This part is the moving end of a vacuum feedthrough in a wafer lift. It ties the lift shaft and the lower end of its bellows to a carriage that travels up and down. Heights are from the carriage's face.

- Carriage: a 20 mm bore, open below, and three M4 × 20 screws from underneath, through 15 mm of metal, on a 32 mm circle.
- Shaft: 316L, 20 mm across, its shoulder at 14 mm, with a spigot 12 mm across and 12 long below that.
- With the carriage at its lowest, the shaft passes a bush about 250 mm up, with only 0.5 mm of play a side.
- Bellows: 46 mm outside, 26 inside, its end ring 0.12 mm thick, also at 14 mm.
- Load: 108 N up under vacuum (102 from air pressure, 6 from the bellows), 76 N down when vented.
- Inside the bellows 1e-6 mbar and up to 100 °C, outside it room air. Leak below 1e-8 Pa m³/s, with no trapped gas.
- Make 200 a year.

Shaft and bellows both have to join this part without a leak, so both are welded, and it is turned from 316L like the shaft.

What matters most is that the shaft stands square. A tilt of 0.1 mm across the 46 mm underside would shift the shaft by 0.1 × 250 / 46 = 0.54 mm at the bush, more than its play. Welding can pull that far. The underside and the 19.95 mm pilot are therefore left large, and cut true to the shaft once it is welded in. The bellows follows after that.

The shaft's weld lies on the vacuum side. The 12 mm bore runs right through, so the gap round the spigot opens to the air below and traps no gas behind the weld.

For the bellows, a 1.5 mm groove leaves a lip 0.5 mm thick at the top edge, which melts along with the thin end ring.

The three M4 threads are tapped from below. Their core holes end 8.6 mm up in 14 mm of steel, so none reaches the vacuum. Each screw's share of the upward pull is 108 / 3 = 36 N.

The model, in build123d:

```python
"""Bellows foot. Its pilot and underside are cut true to the lift shaft after that is welded in."""

import math
from build123d import *

UP = (0, 0, 1)
DOWN = (0, 0, -1)
HIGH = (Align.CENTER, Align.CENTER, Align.MAX)
PITCH = {2: 0.4, 3: 0.5, 4: 0.7, 5: 0.8, 6: 1.0}
LEAD_IN = 0.4
PILOT_PLAY = 0.05
BELLOWS_OD = 46
WELD_LIP, WELD_GROOVE_W, WELD_GROOVE_D = 0.5, 1.5, 42  # the lip is thin enough to melt with the end ring
FOOT_H, FOOT_PILOT_D, FOOT_PILOT_H, FOOT_RING, FOOT_TAP = 14, 20, 3, (3, 32, 30), (4, 6.5)
SHAFT_SPIGOT_D = 12


def seats(points, out):
    """Places on a face, with z along its outward direction."""
    return [Plane(origin=point, z_dir=out).location for point in points]


def circle_of(pattern, z, x=0, y=0):
    count, across, start = pattern
    turns = [math.radians(start + 360 * k / count) for k in range(count)]
    return [(x + across / 2 * math.cos(turn), y + across / 2 * math.sin(turn), z) for turn in turns]


def drill(points, out, d, depth):
    with Locations(*seats(points, out)):
        Cylinder(d / 2, depth, align=HIGH, mode=Mode.SUBTRACT)


def tap(points, out, m, depth):
    """Blind threads, with the core hole three pitches deeper."""
    drill(points, out, m, depth)
    drill(points, out, m - PITCH[m], depth + 3 * PITCH[m])


def lead_in(points, out, d, size=LEAD_IN):
    """Chamfers the mouths of holes."""
    with Locations(*seats(points, out)):
        Cone(d / 2, d / 2 + size, size, align=HIGH, mode=Mode.SUBTRACT)


def half_section(*points):
    """The section of a turned piece, from (diameter, z) pairs."""
    with BuildSketch(Plane.XZ) as section:
        Polygon(*[(d / 2, z) for d, z in points], align=None)
    return section.sketch


pilot, lip = FOOT_PILOT_D - PILOT_PLAY, FOOT_H - WELD_LIP
with BuildPart() as foot:
    revolve(half_section(
        (SHAFT_SPIGOT_D, -FOOT_PILOT_H), (pilot - 2 * LEAD_IN, -FOOT_PILOT_H), (pilot, LEAD_IN - FOOT_PILOT_H), (pilot, 0),
        (BELLOWS_OD, 0), (BELLOWS_OD, lip - WELD_GROOVE_W), (WELD_GROOVE_D, lip - WELD_GROOVE_W), (WELD_GROOVE_D, lip), (BELLOWS_OD, lip),
        (BELLOWS_OD, FOOT_H), (SHAFT_SPIGOT_D, FOOT_H)), Axis.Z)
    lead_in([(0, 0, FOOT_H)], UP, SHAFT_SPIGOT_D)
    tap(circle_of(FOOT_RING, 0), DOWN, *FOOT_TAP)  # blind, from the air side

result = foot.part
```
